- Keeps a toothed belt from climbing off the top of a small pinion, and passes the clamping force of the shaft's stack from the pinion to a ball bearing.
- Datum: the pinion's top face, z = 0, on an 8 mm shaft.
- The pinion is 14.5 mm over its teeth. The belt's back runs at Ø16.9 and its upper edge at z = -0.5.
- The bearing starts at z = 4. Its inner ring is 11.5 mm across; nothing else of it may be touched.
- The bearing's fixed housing begins at z = 2, with a 16.5 mm hole round the shaft.
- Turns at about 1,500 rpm; only light side force from the belt.
- 600 a year.

One small turned ring can do both jobs: a thin disc for the belt and a hub for the bearing. The disc is 19 mm across, about 1 mm beyond the belt's back all round. It is 1 mm thick, which leaves 1 mm to the housing above.

The hub is 11 mm across and brings the total height to 4 mm. It goes up through the housing's hole and meets only the bearing's inner ring, so the shields and outer ring stay free. The bore is 8.1 mm, an easy fit on the shaft, since the ring needs no exact centring.

Free-cutting steel suits a part turned from bar, parted off and faced to length. The two end faces matter most, because the whole stack is clamped through them.

The part in FreeCAD (millimetres):

```python
"""Belt flange."""

import FreeCAD as App
import Part
from FreeCAD import Vector

LAY_D = 8
BELT_FLANGE = (19, 1, 4)
SPACER_DS = (11, 16)


def turned(profile):
    """A solid of revolution from (radius, z) points."""
    points = [Vector(r, 0, z) for r, z in profile]
    face = Part.Face(Part.makePolygon(points + points[:1]))
    return face.revolve(Vector(0, 0, 0), Vector(0, 0, 1), 360)


SPACER_BORE = LAY_D + 0.1

diameter, thick, high = BELT_FLANGE
flange = turned([(SPACER_BORE / 2, 0), (diameter / 2, 0), (diameter / 2, thick), (SPACER_DS[0] / 2, thick), (SPACER_DS[0] / 2, high),
                 (SPACER_BORE / 2, high)])

result = flange
Part.show(result)
```
